A radio-controlled mower needs a warning beacon and an aerial standing upright behind its electrics box. One part should carry both.

The datum is the point midway between two M6 threads in the box's upright rear face, 36 mm apart on a level line.

- Beacon: 56 mm across, with an M12 stud 18 mm long, above the datum.
- Aerial: 40 mm across, same stud, 65 mm to the right, seen from behind.
- Their leads enter the box through grommets 35 mm below the threads, which must stay clear.
- The box's rear face ends 37 mm above the threads.
- Both studs take lock nuts from below.
- People will tug the machine by this part: allow 300 N at its outer edge.
- Rain and vibration; 300 a year.

Two upright studs and an upright wall make this an L: a shelf and a leg, laser cut from S235 and folded once.

The shelf's top is 30 mm above the screws, below the end of the box's face. It reaches out 65 mm, with the 13 mm stud holes 35 mm from the box. There the beacon's base clears the box by 7 mm. The shelf is 117 mm long, enough for beacon and aerial side by side with 17 mm between them.

The tug sets the thickness. Across the screw holes, 300 N × 63.5 mm gives 122 MPa in 3 mm sheet, but about 277 MPa in 2 mm, which would bend for good. With 3 mm the lock nuts also still fit on 18 mm studs.

The leg ends 12 mm below its two 6.6 mm screw holes, clear of the grommets. Powder coating keeps off the rain.

The shelf's two outer corners lie just where hands will pull and legs will pass, and square ones in 3 mm sheet could cut. They are rounded to 10 mm, which still leaves beacon and aerial fully seated, and all edges are deburred before coating.

The part in OpenSCAD (millimetres):

```openscad
// Beacon bracket; it carries the rear aerial too.
// x counts from the beacon, y (rearward) and z (up) from the mower's origin: the datum midway between the two threads lies at (0, 505, 425). Seen from behind, -x is to the right.

$fn = 96;
eps = 0.1;

SIDES = [1, -1];  // the two screws, either side of the datum
CLEAR_6 = 6.6;  // clearance holes, by thread
CLEAR_12 = 13;
TAIL_Y = 505;
BEACON_X = -140;
BEACON_Y = 540;
BEACON_Z = 455;
BEACON_SCREW_Z = 425;
BEACON_T = 3;
REAR_AERIAL_X = -205;

aerial = REAR_AERIAL_X - BEACON_X;
left = aerial - 22;
right = 30;
rear = BEACON_Y + 30;
bottom = BEACON_SCREW_Z - 12;
bend_r = BEACON_T;  // inner radius
corner_r = 10;

function arc(centre, r, from, to) =
    let (n = $fn / 4)
    [for (i = [0:n]) let (a = from + (to - from) * i / n) centre + r * [cos(a), sin(a)]];

// The section of the bent sheet, y across and z up.
module folded() {
    centre = [TAIL_Y + BEACON_T + bend_r, BEACON_Z - BEACON_T - bend_r];
    polygon(concat(
        [[rear + eps, BEACON_Z]],
        arc(centre, bend_r + BEACON_T, 90, 180),
        [[TAIL_Y, bottom], [TAIL_Y + BEACON_T, bottom]],
        arc(centre, bend_r, 180, 90),
        [[rear + eps, BEACON_Z - BEACON_T]]
    ));
}

// The bracket seen from above.
module outline() {
    hull() {
        translate([left, TAIL_Y - eps])
            square([right - left, BEACON_T]);
        // the shelf's outer corners, for hands and legs; all edges are deburred before coating
        for (x = [left + corner_r, right - corner_r])
            translate([x, rear - corner_r])
                circle(corner_r);
    }
}

difference() {
    intersection() {
        translate([left - eps, 0, 0])
            rotate([90, 0, 90])
                linear_extrude(right - left + 2 * eps)
                    folded();
        translate([0, 0, bottom - eps])
            linear_extrude(BEACON_Z - bottom + 2 * eps)
                outline();
    }
    for (x = [0, aerial])
        translate([x, BEACON_Y, BEACON_Z - BEACON_T - eps])
            cylinder(h = BEACON_T + 2 * eps, d = CLEAR_12);
    for (k = SIDES)
        translate([k * 18, TAIL_Y - eps, BEACON_SCREW_Z])
            rotate([-90, 0, 0])
                cylinder(h = BEACON_T + 2 * eps, d = CLEAR_6);
}
```
